Design the first gear of a small toy drive, pressed on the motor's shaft.

- Motor shaft: plain steel, 0.8 mm across, standing 3.3 mm out of the motor's face.
- Mating gear: acetal, 22 teeth, module 0.5, pressure angle 20 degrees, 1.5 mm wide. Its tip diameter is 11.66 mm and its root diameter 9.6 mm; its profile is shifted inward by 0.35 module, and its teeth are thinned by 0.1 mm at the pitch circle for backlash.
- Centre distance: 7.25 mm.
- The mating gear's near face lies 1.0 mm from the motor's face, its far face 2.5 mm.
- Speed up to 12,000 rpm; torque up to 0.25 mN m, at stall.
- It runs dry and must be quiet enough for a toy.
- It must not slip on the shaft, and must go on without splitting.
- 200,000 a year.

The centre distance fixes the tooth count: 2 × 7.25 / 0.5 − 22 = 7. Seven standard teeth would be thin at the root, so the profile is shifted outward by 0.35 module to match the mating gear. The tooth is then 0.91 mm thick at the pitch circle instead of 0.79. The tips stand 0.6 mm past the pitch circle to lengthen the contact, which makes the pinion 4.7 mm across.

The load is tiny, 0.25 / 1.75 = 0.14 N at the tooth. Grip on the shaft matters more. A round press fit would put the whole ring under tension. The bore is six-sided instead, and three of its flats touch the shaft with 0.05 mm of interference, so the wall between them can bend. About 0.8 mm of material remains between bore and root.

Acetal runs dry and holds a fine tooth. It is injection moulded, 3 mm long, which covers the mating gear with room at both ends.

CAD program (CadQuery, mm):

```python
"""Motor pinion. Three lands grip the motor's plain shaft.

z = 0 is the end with the lead-in. It faces the motor, 0.3 mm from the motor's face; the other end is flush with the shaft's tip.
"""

import math
import cadquery as cq

RIB = 1.0
DRAFT = 1.0
SLIP = 0.1
GRIP = 0.05
LANDS = (30, 150, 270)  # directions of the three flats that grip in a six-sided socket
LEAD_IN = 0.3
MODULE, PRESSURE_ANGLE, ROOT_PLAY = 0.5, 20, 0.1
MOTOR_FORM = (0.35, 0.6, 0.33)
MOTOR_TEETH = 7
PINION_W = 3.0
MOTOR_SHAFT_D = 0.8


def polar(radius, degrees):
    return (radius * math.cos(math.radians(degrees)), radius * math.sin(math.radians(degrees)))


def gear_teeth(count, form):
    """The outline of an involute spur pinion with a tooth on its first axis, shifted outward."""
    pressure, pitch = math.radians(PRESSURE_ANGLE), MODULE * count / 2
    shift, tip, mate_tip = form
    base, root = pitch * math.cos(pressure), pitch - mate_tip - ROOT_PLAY
    thickness = MODULE * (math.pi / 2 + 2 * shift * math.tan(pressure))

    def involute(r):
        angle = math.acos(min(base / r, 1))
        return math.tan(angle) - angle

    def half(r):
        return math.degrees(thickness / (2 * pitch) + involute(pitch) - involute(r))

    flank = (root, base, base + 0.4 * (pitch + tip - base), pitch + tip)
    teeth = cq.Workplane("XY").moveTo(*polar(root, -half(root)))
    for k in range(count):
        rise, fall = ([polar(r, 360 * k / count + side * half(r)) for r in flank] for side in (-1, 1))
        teeth = (
            teeth.lineTo(*rise[1])
            .threePointArc(rise[2], rise[3])
            .lineTo(*fall[3])
            .threePointArc(fall[2], fall[1])
            .lineTo(*fall[0])
            .lineTo(*polar(root, 360 * (k + 1) / count - half(root)))
        )
    return teeth.close()


def socket(across_flats, radius):
    """A six-sided section with round corners, the first on +x."""
    corners = [polar(across_flats / 2 / math.cos(math.pi / 6), 60 * k) for k in range(6)]
    return cq.Sketch().polygon(corners + corners[:1]).vertices().fillet(radius).reset()


def peg_seat(d, depth):
    """For a round peg: a six-sided hole with round corners and a lead-in. Every other flat grips, and the wall springs between them."""
    lean = depth * math.tan(math.radians(DRAFT / 2))
    mouth = socket(d + SLIP + 2 * lean, d / 4 + lean)
    floor = socket(d + SLIP, d / 4).moved(cq.Location(cq.Vector(0, 0, depth)))
    seat = cq.Workplane("XY").placeSketch(mouth, floor).loft(ruled=True)

    # each land is a flat without draft that stands into the peg by half the grip
    land = cq.Workplane("XY").box(RIB, d, depth, centered=(False, True, False)).translate((d / 2 - GRIP / 2, 0, 0))
    for way in LANDS:
        seat = seat.cut(land.rotate((0, 0, 0), (0, 0, 1), way))

    inner = LEAD_IN + SLIP
    lead_in = (
        cq.Workplane("XZ")
        .polyline([(0, 0), (d / 2 + LEAD_IN, 0), (d / 2 - SLIP, inner), (0, inner)])
        .close()
        .revolve(360, (0, 0), (0, 1))
    )
    return seat.union(lead_in)


gear = gear_teeth(MOTOR_TEETH, MOTOR_FORM).extrude(PINION_W)

result = gear.cut(peg_seat(MOTOR_SHAFT_D, PINION_W))
```
